- Keeps the outermost rope sheave in its place on a fixed axle, in the tip of a balancer's arm.
- Measured from the arm's middle plane: the sheave's bearing has the outer face of its inner ring at 81.5 mm, and the axle ends at 96.6 mm. There a 24 mm washer is screwed against the axle's end.
- The axle is ground, 14.99 mm.
- The bearing's inner ring is 20.4 mm outside. A circlip turns with the sheave just beyond it and leaves a 22 mm circle free.
- Sideways load from the rope's slight angle: about 10 N.
- The washer must tighten on the axle and not on the bearing.
- One at each end, 80 a year.

The gap between bearing and washer is 15.1 mm. I make the spacer 15.0 mm long: at these sizes the washer lands on the axle first, and the sheaves keep 0.1 mm of float instead of being squeezed.

Its outside is 19 mm. That bears on the inner ring only, and passes the turning circlip with 1.5 mm to spare. The bore is 15.5 mm, half a millimetre over the axle, so it slips on by hand during assembly and needs no fit; only its length matters. The drawn 15.0 mm does not ensure the float by itself: at the usual ±0.2 mm a spacer could be 15.2 mm long, and an axle of 193.2 mm at the usual ±0.5 mm could end 0.25 mm short on each side, which leaves a gap of 14.85 mm. So each gap is measured at assembly, with the axle centred and the bearings pushed inward. A spacer that is not at least 0.1 mm shorter than its gap is faced down until it is, and its edge broken again.

With 10 N to carry, strength decides nothing. Aluminium bar turns quickly and is parted off to length in the same chucking, which keeps the end faces square. All edges are broken by 0.2 mm, so that no burr holds the spacer off the bearing.

CAD program (CadQuery, mm):

```python
"""End spacer. Its bearing end lies on z = 0, 81.5 mm from the arm's middle plane, and z runs outward along the axle."""

import cadquery as cq

OUTER_W = 203.2
OUTER_WALL = 3
WALL_Y = OUTER_W / 2 - OUTER_WALL
ROPE_Y = 77
AXLE_D = 15
BEARING_W = 9
SPACER_D = 19
TUBE_PLAY = 2  # to each wall of the raw tube, which may be 0.9 a side small (EN 10219); washers fill it at the tip axle
END_SPACER_L = WALL_Y - TUBE_PLAY - 0.1 - ROPE_Y - BEARING_W / 2


def spin(profile):
    """Revolves (radius, z) corners about z."""
    return cq.Workplane("XZ").polyline(profile).close().revolve(360, (0, 0, 0), (0, 1, 0))


def sleeve_profile(inside, outside, length, edge=0.3):
    a, b = inside / 2, outside / 2
    return [(a + edge, 0), (b - edge, 0), (b, edge), (b, length - edge), (b - edge, length), (a + edge, length), (a, length - edge), (a, edge)]


def spacer_profile(length):
    return sleeve_profile(AXLE_D + 0.5, SPACER_D, length, 0.2)


result = spin(spacer_profile(END_SPACER_L))
```
